Two of these hold the springs between a lead nut and the sliding bar that it pushes. Measure forward from the bar's front face.

The bar is 10 mm thick, with an M4 thread for each post. The nut's 4 mm flange has slots 7 mm wide and floats along the posts. At work the flange lies from 5 to 9 mm, and the spring in front of it from 9 to 35 mm. The spring is 16.5 mm outside, 12.1 mm inside and 35 mm long when free, with 2.2 mm wire. The flange may move back to the bar, and forward by 6.5 mm from its working place, where it must stop before the coils close.

Peak pull is 300 N on each post. The slots also keep the nut from turning on its Tr12 x 2 screw. At peak, with a friction of 0.15, the screw turns the nut with 600 N × 5.5 mm × 0.215 = 0.7 N m. The posts stand 29.4 mm apart along the length of the slots, so each is pushed sideways with 24 N. A fixed plate stands 38.9 mm from the bar's face at full stroke. Four posts a year.

Each post is a long shoulder screw, turned from C45 in one piece. The 6 mm stem lets the slotted flange slide. At 15.5 mm it steps up to 9 mm, which will not enter the 7 mm slot and so stops the flange with 19.5 mm left for the spring.

An 11 mm spigot centres the spring's far end, and a 16.5 mm head at 35 mm is its seat. The head is 2.5 mm thick with a screwdriver slot. The post ends at 37.5 mm, 1.4 mm short of the fixed plate.

The stud is 9 mm long for assembly. With the flange pushed back to the bar, the spring starts to compress 4 mm before the shoulder seats, when 5 mm of stud is already in. The 3 mm relief under the shoulder is the weakest section: 300 N / 7.1 mm² = 42 MPa in tension. The nut's sideways push bends it too. With the flange at the step, the push acts up to 17 mm from the relief's far end: 24 N × 17 mm / 2.65 mm³ = 154 MPa. Together that is 196 MPa, and normalised C45 of this size yields at 305 MPa.

CAD program (OpenSCAD, mm):

```openscad
// Spring post, thread lock.

$fn = 96;
eps = 0.01;

LEAD_IN = 0.5;
LEAD_NUT_FLANGE = 4;
SPRING_D = 16.5;
SPRING_L = 26;
// the flange's travel from its working place: back to the bar, and forward to the step
SPRING_REACH = 5;
SPRING_GIVE = 6.5;
STEM_D = 6;
STEM_STUD = 9;
STEM_RELIEF = [3, 1.5];
STEM_STOP_D = 9;
STEM_SPIGOT = [11, 3];
STEM_HEAD = 2.5;
STEM_SLOT = [1.2, 1.6];

// The points of a closed outline; a corner with a third number is chamfered by it.
function broken(corners) =
    let (n = len(corners))
    [for (i = [0 : n - 1])
        let (c = corners[i], p = [c[0], c[1]])
        each len(c) == 2
            ? [p]
            : [for (other = [corners[(i + n - 1) % n], corners[(i + 1) % n]])
                let (way = [other[0], other[1]] - p)
                p + way * c[2] / norm(way)]];

// Revolves a half section of [radius, z, chamfer] about z.
module turned(profile) {
    rotate_extrude()
        polygon(broken(profile));
}

SPRING_Z = SPRING_REACH + LEAD_NUT_FLANGE;  // from the slider bar's front face
STEM_END = SPRING_Z + SPRING_L + STEM_HEAD;
SPRING_POST = [
    [0, -STEM_STUD],
    [4 / 2, -STEM_STUD, LEAD_IN],
    [4 / 2, -STEM_RELIEF[1]],
    [STEM_RELIEF[0] / 2, -STEM_RELIEF[1]],
    [STEM_RELIEF[0] / 2, 0],
    [STEM_D / 2, 0],
    [STEM_D / 2, SPRING_Z + SPRING_GIVE],
    [STEM_STOP_D / 2, SPRING_Z + SPRING_GIVE],
    [STEM_STOP_D / 2, SPRING_Z + SPRING_L - STEM_SPIGOT[1]],
    [STEM_SPIGOT[0] / 2, SPRING_Z + SPRING_L - STEM_SPIGOT[1], LEAD_IN],
    [STEM_SPIGOT[0] / 2, SPRING_Z + SPRING_L],
    [SPRING_D / 2, SPRING_Z + SPRING_L],
    [SPRING_D / 2, STEM_END, LEAD_IN],
    [0, STEM_END]
];

// A shoulder screw. Its head is the spring's seat, and its step stops the nut before the spring is solid.
module spring_post() {
    difference() {
        turned(SPRING_POST);
        translate([-STEM_SLOT[0] / 2, -SPRING_D / 2 - eps, STEM_END - STEM_SLOT[1]])
            cube([STEM_SLOT[0], SPRING_D + 2 * eps, STEM_SLOT[1] + eps]);
    }
}

spring_post();
```
